Mud and stones thrown up by a robot's tyre must not hit the motor leads where they leave the steering pin. Take the origin on the steering axis at the flat underside of the leg's head plate, x outboard and z up. Four 9 mm leads come down a 45 mm bore at the origin, drop to z −38 at most and run inboard to a 36 mm window, centred at z −27 in a plate at x −72. Eight screw heads, 18 mm across and 12 mm deep, sit on a 124 mm circle round the bore, the first 22.5° from the x axis. The head plate has two M6 threads for the guard, at x −25 and y ±90. The tyre begins at x 0 and its top is at z −65; it doesn't steer relative to the leg. Twenty guards are needed a year, and they come off when a lead is changed.

A trough under the leads, open only toward the window, is enough. A folded hat gives its floor and walls with four bends and two feet to screw up against the head plate. A plain hat is also open at its outboard end, which stands over the tyre and 9 mm from the leads, so mud and stones can still come in there and hit them. The floor therefore has a flap folded up at x 20, 144 mm wide and reaching z −2, but cut down to z −15 beyond y ±45 to clear two screw heads by 3 mm. The gaps left at those corners lie at least 34 mm to the side of the leads. Walls and feet end at x 15, just short of the flap's bend, so it folds without relief cuts. I use 2 mm S235, laser-cut and powder coated, which stands up to stones.

The hat is 45 mm deep. That leaves 5 mm under the lowest lead and 20 mm over the tyre. Its walls are 150 mm apart inside, so they clear the screw heads, which reach y ±66.

Lengthwise it runs from x −69, 3 mm short of the window's plate, to x 20, where the flap's inner face is 7 mm past the outermost lead. One M6 screw in each foot, at y ±90, holds it, and both can be reached from below with the wheel off.

CAD program (build123d, mm):

```python
"""Lead guard. Here z is counted from the wheel's axle, so the head plate's underside is at z 465."""

from functools import cache
from build123d import *

def grid(xs, ys):
    return [(x, y) for x in xs for y in ys]


def both(size):
    return (-size, size)


CLEAR = {3: 3.4, 4: 4.5, 6: 6.6, 8: 9, 10: 11, 12: 13.5, 14: 15.5}
HEAD_TOP = 485
HEAD_T = 20
HEAD_LOW = 420
GUARD_X, GUARD_HALF, GUARD_FOOT, GUARD_T, GUARD_SCREWS = (-69, 20), 76, 102, 2, grid([-25], both(90))
WALL_END, FLAP_HALF, FLAP_TOP, FLAP_CUT = 15, 72, 463, (45, 450)  # beyond this y the flap is cut down to this z, under two screw heads


def shape(*corners):
    """A face through corners (x, y) or (x, y, radius)."""
    points = [c[:2] for c in corners]
    if sum(a[0] * b[1] - b[0] * a[1] for a, b in zip(points, points[1:] + points[:1])) < 0:
        points.reverse()
    with BuildSketch(mode=Mode.PRIVATE) as face:
        Polygon(*points, align=None)
        for corner in corners:
            if len(corner) > 2:
                fillet(face.vertices().sort_by_distance((*corner[:2], 0))[0], corner[2])
    return face.sketch


def bent(path, thickness, radius):
    """The section of a bent sheet, from the corners of its middle line and its inside radius."""
    points = [Vector(*p) for p in path]
    lefts = [Vector(a.Y - b.Y, b.X - a.X).normalized() for a, b in zip(points, points[1:])]
    skins = []
    for side in (1, -1):
        skin = []
        for point, before, after in zip(points, lefts[:1] + lefts, lefts + lefts[-1:]):
            corner = point + (before + after) * (side * thickness / 2 / (1 + before.dot(after)))
            turn = before.cross(after).Z * side
            skin.append((corner.X, corner.Y) if abs(turn) < 1e-9 else (corner.X, corner.Y, radius + thickness * (turn < 0)))
        skins.append(skin)
    return shape(*skins[0], *skins[1][::-1])


def rod(d, start, end, points=((0, 0),), on=Plane.XY, mode=Mode.ADD):
    """Cylinders square to a plane, between two heights above it, in the open part."""
    with Locations(*[on.location * Pos(x, y, (start + end) / 2) for x, y in points]):
        Cylinder(d / 2, abs(end - start), mode=mode)


def bore(d, start, end, points=((0, 0),), on=Plane.XY):
    rod(d, start, end, points, on, Mode.SUBTRACT)


def slab(face, on, start, end, mode=Mode.ADD):
    """Extrudes a face between two heights above a plane, in the open part."""
    extrude(on.offset(min(start, end)) * face, abs(end - start), dir=on.z_dir, mode=mode)


def hat(half, foot, low, high, thickness):
    """The section of a hat, from the middle lines of its feet, walls and crown."""
    return bent([(-foot, low), (-half, low), (-half, high), (half, high), (half, low), (foot, low)], thickness, thickness)


@cache
def make_lead_guard():
    """Keeps the tyre's mud and stones off the motor leads under the kingpin"""
    underside, floor, flap, (cut_y, cut_z) = HEAD_TOP - HEAD_T, HEAD_LOW + GUARD_T / 2, GUARD_X[1] - GUARD_T / 2, FLAP_CUT
    with BuildPart() as guard:
        slab(hat(GUARD_HALF, GUARD_FOOT, underside - GUARD_T / 2, floor, GUARD_T), Plane.YZ, GUARD_X[0], WALL_END)
        slab(bent([(0, floor), (flap, floor), (flap, FLAP_TOP)], GUARD_T, GUARD_T), Plane.XZ, *both(FLAP_HALF))  # shuts the end over the tyre
        for side in (1, -1):
            slab(shape((side * cut_y, cut_z), (side * (FLAP_HALF + 1), cut_z), (side * (FLAP_HALF + 1), underside), (side * cut_y, underside)),
                 Plane.YZ, WALL_END + 1, GUARD_X[1] + 1, Mode.SUBTRACT)
        bore(CLEAR[6], underside - GUARD_T, underside, GUARD_SCREWS)
    return guard.part


result = make_lead_guard()
```
